Spills and dropped screws go down the open M6 holes of an optical table. This part catches them before they reach the hollow inside, and serves half a row: 29 holes at 25 mm pitch.

Depths are from the underside of the 6 mm steel top skin, where it is fixed.

- Screws may reach 23 mm down and must not touch bottom.
- Thin steel walls stand round each hole, no nearer than 11.6 mm to its centre.
- Between neighbouring holes there is an opening in those walls, 10 mm wide and 3 mm deep, directly under the skin.
- Liquids: isopropanol, water, immersion oil. The part must stay on pitch when wet, at 10 to 40 °C.
- Each hole must be sealed off from the next.
- Tools may be 800 mm long at most.
- 22 800 a year.

At 22 800 a year a mould pays, and one moulding for 29 holes saves handling hundreds of thousands of loose cups. The strip comes out 717 mm long, inside the tool limit.

I choose PBT with 30% glass. It takes up very little water, so the cups stay under their holes, and it stands up to the fluids named.

Each cup is 12 mm across outside and 25 mm deep, with its floor 23.5 mm down, which leaves 0.5 mm under the longest screw. The mouth is 9 mm wide, so a 6 mm hole has 1.5 mm all round for misplacement. Walls and floor are 1.5 mm thick, and 1 degree of draft inside and out keeps the walls even and releases the part.

A rim 17 mm across gives a 4 mm ring of glue round every mouth, and so seals each hole by itself. The links are 5 × 2 mm and pass the 10 × 3 mm openings without touching.

The model, in CadQuery:

```python
"""Cup strip."""

import math

import cadquery as cq

GRID = 25
COLUMNS = 58
CUP_D, CUP_H, CUP_WALL, CUP_DRAFT, CUP_RIM_D, LINK_W, LINK_T = 12, 25, 1.5, 1, 17, 5, 2
CUPS = COLUMNS // 2


def drafted_cones(wall):
    """One downward cone per cup, inset by wall at the side and the floor."""
    radius, depth = CUP_D / 2 - wall, CUP_H - wall
    end_radius = radius - depth * math.tan(math.radians(CUP_DRAFT))
    cone = cq.Solid.makeCone(
        radius, end_radius, depth, cq.Vector(0, 0, 0), cq.Vector(0, 0, -1)
    )
    return (
        cq.Workplane("XY")
        .rarray(GRID, GRID, CUPS, 1)
        .eachpoint(lambda loc: cone.moved(loc))
    )


rims = (
    cq.Workplane("XY")
    .rarray(GRID, GRID, CUPS, 1)
    .circle(CUP_RIM_D / 2)
    .extrude(-LINK_T)
)

result = (
    cq.Workplane("XY")
    .rect((CUPS - 1) * GRID, LINK_W)
    .extrude(-LINK_T)
    .union(rims)
    .union(drafted_cones(0))
    .cut(drafted_cones(CUP_WALL))
)
```
